A tall side panel of 1.9 mm painted mild steel leaks if its long edges bow between the screws. Design the part that keeps such an edge straight. It is fixed behind the sheet, and no fastener may show outside.

Datum is the edge of the opening, which is 1688.5 high. Screws stand 14 in from it and 553 apart. Foam under the panel's edge pushes outward with about 0.3 N per mm of length. It is squeezed by 1.0 mm and may lose half of that at most.

The frame's lip covers the first 25.4 from every edge of the opening. A filter unit begins 61 in. Behind the sheet there is 28 of depth. Number needed: 400 a year.

Stiffness decides this one. A 60 mm strip of the panel has a second moment of about 34 mm⁴, far too little to hold foam over 553 mm.

A folded angle, 22 deep with a 16 foot, in 1.52 DC01, has about 2700 mm⁴. Running on over the screws as a continuous beam, it bows some 0.3 mm in the end spans, so the foam keeps about 0.7 of its squeeze.

The depth of 22 leaves 6 to whatever lies behind. The foot gives room for spot welds, which don't show outside. With the upright leg 29 from the opening's edge and the foot turned inward, the part clears the lip by 3.6 and ends at 45, well short of the filter.

Its length of 1631 leaves about 3 to the lips at both ends. One laser-cut strip and one fold make it, and it is coated with the panel.

The part in CadQuery (millimetres):

```python
"""Edge rib. The opening's edge lies at x = 29; y = 0 is the rib's middle and runs up the panel, z = 0 is the back of the sheet and +z points outside."""

import cadquery as cq

HEIGHT = 2000
THIN = 1.52
SKID_H = 140
POST = 63.5
SILL_H = 76.2
HEAD_H = 95.25
SILL_TOP, HEAD_LOW = SKID_H + SILL_H, HEIGHT - HEAD_H
UPRIGHT_Y = 410
NARROW_SIDE = (UPRIGHT_Y - POST, HEAD_LOW - SILL_TOP, 4, 0)
EDGE_RIB_FOOT, EDGE_RIB_H, EDGE_RIB_INSET = 16, 22, 29


def angle(a, b, t):
    """Section of a folded L with its outside corner at the origin."""
    u, v = (t if leg > 0 else -t for leg in (a, b))
    return (
        cq.Sketch()
        .polygon([(0, 0), (a, 0), (a, v), (u, v), (u, b), (0, b), (0, 0)])
        .vertices(cq.selectors.NearestToPointSelector((u, v, 0)))
        .fillet(t)
        .reset()
        .vertices(cq.selectors.NearestToPointSelector((0, 0, 0)))
        .fillet(2 * t)
        .reset()
    )


def edge_rib(length):
    """Keeps a sealed panel's edge straight on its gasket between the screws."""
    return (
        cq.Workplane("XZ")
        .placeSketch(angle(-EDGE_RIB_FOOT, -EDGE_RIB_H, THIN))
        .extrude(round(length) / 2, both=True)
    )


opening = NARROW_SIDE

result = edge_rib(opening[1] - 2 * EDGE_RIB_INSET)
```
